The coil former of a 230 V contactor magnet also seats two return springs and the coil's terminals. Sizes are from the centre limb's axis (x across, y up) and the core yoke's front face (z forward).
- Core: limb 18 x 24 (24 along x), floating 1.2 along z; pole faces at z 14.3; outer limbs from y 21 to 32 each way, with rivet heads 1.8 proud of each side.
- The moving half has the same limbs and rivet heads. It enters from the front and comes back to the pole faces.
- Winding: 1,900 turns of 0.2 mm wire, with room for tape.
- Return springs: 6.8 inside, at x ±19.5, seated at z 21.3.
- Two brass terminals, 13 wide and 2 thick, front face at z 11.8, screws at x -10 and 27.5, y 49. They slide in from above, as do their 11 wide shrouds.
- A 3.5 mm screw passes at x 10.5, y 49.
- A screwdriver passes at x 0, y 55 to the upper panel screw; its way is 6.4 wide.
- About 125 °C; flame retardant. 200,000 a year.

Heat, live wire and close fits point to flame-retardant, glass-filled PBT, injection moulded. The bore is 24.4 x 18.4 mm at the rear, where it locates the core. It widens by 1.5 degrees a side towards the front, with a steeper lead-in, so the moving limb enters freely.

Between flanges 1.5 and 2.5 mm thick there are 16.1 mm for the winding, 8 mm deep. The wire fills 1,900 x 0.0314 / (16.1 x 8) = 46%, which leaves room for tape. The rear flange is 41.2 mm high and passes between the outer limbs with 0.4 mm each side. A groove in the front flange takes the winding's start past the later layers.

The front flange has openings for the outer limbs and two 6.4 mm spigots for the springs. Above it stands the terminal head, with two rooms grooved for the terminals and shrouds, and a 3.7 mm hole for the screw. Two slides form the winding space and a third forms the rooms.

The model, in CadQuery:

```python
"""Bobbin. The brief's datum lies at x 7.5, y 0, z 25.2 in this program."""

import math

import cadquery as cq

DRAFT, WALL, THIN, PLAY, SLIP = 0.5, 2, 1.5, 0.3, 0.2
LEFT = -30
RIGHT = 45
MID = (LEFT + RIGHT) / 2
SEAM = 44
DRIVER = 6.4  # the way of a 6 mm screwdriver (No. 2, ISO 8764) to the panel and control screws
PANEL_Y = 55
FLOOR = (13, 15)
HEAD_X, HEAD_Y, HEAD_Z = (-12, 43), (42, 53.5), (32, 46.5)
TIE_X = 18
TIE_Y = 49
TIE_BOSS = 6.8
STACK = 24
CORE_W = 64
CENTRE_LIMB = 18
YOKE = 9
CORE_FLOAT = 1.2  # how far the core can ride on its buffers, each way
CORE_Z = FLOOR[1] + CORE_FLOAT
RIVET_HEAD = (5.2, 1.8)
FLANGE, FLANGE_Z, FLANGE_END, COIL_BUILD = (46, 41.2), CORE_Z + YOKE + CORE_FLOAT, -43, 8
TUBE, BORE_TAPER = (STACK + 4, CENTRE_LIMB + 4), 1.5
COIL_Z = (FLANGE_Z + THIN, SEAM)
LEAD_Y = 8
LEAD_GROOVE = 1.4
RETURN_X, SPIGOT_D, SPIGOT_H = (MID - 19.5, MID + 19.5), 6.4, 2.4
COIL_X = (-2.5, 35)
COIL_Y = 49
COIL_TERMINAL_Z = 37
LUG_T = 2
LUG_W = 13
LUG_Y = (-4.5, 2.5)
LUG_ARM = 6.5
LUG_COLLAR = 1.5
CONTROL_D = 3.5
SHROUD_W, SHROUD_Y, SHROUD_H = 11, (-5, 5.4), 12
SHROUD_RIB = 2
FIN_Y = PANEL_Y - DRIVER / 2
PLANES = {"x": "YZ", "y": "ZX", "z": "XY"}


def span(width, middle=0):
    return middle - width / 2, middle + width / 2


def inset(ends, by):
    return ends[0] + by, ends[1] - by


def from_wide_end(ends, angle):
    """The ends, wide one first, and how far the outline has grown there; a negative angle widens on the way."""
    if angle < 0:
        return ends[::-1], abs(ends[1] - ends[0]) * math.tan(math.radians(-angle))
    return ends, 0


def pad(x, y, z, along="z", r=0, angle=DRAFT):
    """A rectangular pad or pocket between three pairs of limits."""
    u, v, ends = {"x": (y, z, x), "y": (z, x, y), "z": (x, y, z)}[along]
    (start, end), growth = from_wide_end(ends, angle)
    width, height = abs(u[1] - u[0]) + 2 * growth, abs(v[1] - v[0]) + 2 * growth
    plane = cq.Workplane(PLANES[along]).workplane(offset=start).center(sum(u) / 2, sum(v) / 2)
    if r:
        outline = plane.placeSketch(cq.Sketch().rect(width, height).vertices().fillet(r))
    else:
        outline = plane.rect(width, height)
    return outline.extrude(end - start, taper=abs(angle))


def boss(d, ends, points, angle=DRAFT):
    """Round bosses or holes at the given points."""
    (start, end), growth = from_wide_end(ends, angle)
    return (
        cq.Workplane("XY")
        .workplane(offset=start)
        .pushPoints(points)
        .circle(d / 2 + growth)
        .extrude(end - start, taper=abs(angle))
    )


def deck_hollow(ends):
    """The head's top is sunk between the coil terminals, which lets the screwdriver by to the upper panel screw."""
    (left, right), depth = inset(COIL_X, LUG_W / 2 + 0.5), HEAD_Y[1] - FIN_Y
    (start, end), growth = from_wide_end(ends, -DRAFT)
    return (
        cq.Workplane("XY")
        .workplane(offset=start)
        .polyline([
            (left - 1, HEAD_Y[1] + 1),
            (left + depth, FIN_Y),
            (right - depth, FIN_Y),
            (right + 1, HEAD_Y[1] + 1),
        ])
        .close()
        .offset2D(growth, "intersection")
        .extrude(end - start, taper=DRAFT)
    )


def lug_seat(wall, reach):
    """Room for a control terminal about its screw: side grooves for its plate and the shroud's ribs, and a slot for its arm in the wall."""
    grooves = pad(span(LUG_W + SLIP), (LUG_Y[0], reach), (-LUG_T, SHROUD_RIB + SLIP), along="y", angle=-DRAFT)
    return grooves.union(pad(span(LUG_ARM + SLIP), wall, (-LUG_T, 0.15), along="y", angle=0))


def coil_terminal_room():
    inner = SHROUD_Y[0] - PLAY / 2
    room = pad(span(SHROUD_W + PLAY), (inner, SHROUD_W), (-LUG_T - LUG_COLLAR, SHROUD_H), along="y", angle=-DRAFT)
    return room.union(lug_seat((HEAD_Y[0] - COIL_Y - SLIP, inner), SHROUD_W))


def start_groove():
    """Takes the winding's start past its layers"""
    return pad((MID - TUBE[0] / 2, 2 * LEFT), span(LEAD_GROOVE, LEAD_Y), span(2 * LEAD_GROOVE - PLAY, SEAM), "x", angle=-DRAFT / 2)


flange, limb = span(FLANGE[0], MID), (FLANGE[1] / 2, CORE_W / 2 + 1)

bobbin = (
    pad(flange, (FLANGE_END, HEAD_Y[0]), (HEAD_Z[1], SEAM), r=1)
    .union(pad(flange, span(FLANGE[1]), (COIL_Z[0], FLANGE_Z), r=COIL_BUILD))
    .union(pad((LEFT + WALL + 0.5, flange[0] + 1), span(FLANGE[1] - 2), (HEAD_Z[1], SEAM)))  # screens the winding from the slots in the housing's left side
)
for x in (LEFT, RIGHT):
    bobbin = bobbin.cut(pad((MID, x), span(FLANGE[1] + 2), COIL_Z, "x", angle=-DRAFT))

half_x, half_y = TUBE[0] / 2, TUBE[1] / 2
tube = (
    cq.Sketch()
    .polygon([
        (half_x, SLIP - half_y),
        (half_x, half_y - SLIP),
        (0, half_y),
        (-half_x, half_y - SLIP),
        (-half_x, SLIP - half_y),
        (0, -half_y),
        (half_x, SLIP - half_y),
    ])
    .vertices("<X or >X")
    .fillet(1)
)
bobbin = bobbin.union(
    cq.Workplane("XY", origin=(MID, 0, FLANGE_Z)).placeSketch(tube).extrude(HEAD_Z[1] - FLANGE_Z)
)
bobbin = bobbin.cut(start_groove())

# The bore locates the core at the rear, and widens to a lead-in for the armature
bobbin = bobbin.cut(
    pad(span(STACK + 2 * SLIP, MID), span(CENTRE_LIMB + 2 * SLIP), (FLANGE_Z, HEAD_Z[1]), angle=-BORE_TAPER)
).cut(
    pad(span(STACK + 1, MID), span(CENTRE_LIMB + 1), (HEAD_Z[1] - THIN, HEAD_Z[1]), angle=-30)
)
limb_pocket = pad(span(STACK + 2 * RIVET_HEAD[1] + 2, MID), limb, (HEAD_Z[1], SEAM - 1), angle=-DRAFT)
bobbin = bobbin.cut(limb_pocket).cut(limb_pocket.mirror("XZ"))

spigots = [(x, 0) for x in RETURN_X]
bobbin = bobbin.union(boss(SPIGOT_D, (HEAD_Z[1], HEAD_Z[1] + SPIGOT_H), spigots))
bobbin = bobbin.cut(boss(SPIGOT_D - 2 * THIN, (HEAD_Z[1] + SPIGOT_H, HEAD_Z[1]), spigots))

# Terminal head
reach = SHROUD_W / 2 + 2.5
bobbin = (
    bobbin.union(pad(HEAD_X, HEAD_Y, HEAD_Z[::-1]))
    .union(pad((HEAD_X[0] + 1, flange[1] - 1), span(WALL, HEAD_Y[0]), (HEAD_Z[1], SEAM)))
    .cut(pad(inset(COIL_X, reach), (HEAD_Y[0] + WALL, FIN_Y - THIN), (HEAD_Z[0], SEAM)))
    .union(boss(TIE_BOSS, (SEAM, HEAD_Z[0]), [(TIE_X, TIE_Y)]))
    .cut(boss(3.7, HEAD_Z[::-1], [(TIE_X, TIE_Y)], angle=-DRAFT / 2))
    .cut(deck_hollow(HEAD_Z[::-1]))
)
room = coil_terminal_room()
for x in COIL_X:
    bobbin = bobbin.cut(room.translate((x, COIL_Y, COIL_TERMINAL_Z)))
bobbin = bobbin.cut(boss(CONTROL_D + 0.5, (HEAD_Z[0], COIL_TERMINAL_Z), [(x, COIL_Y) for x in COIL_X]))

result = bobbin
```
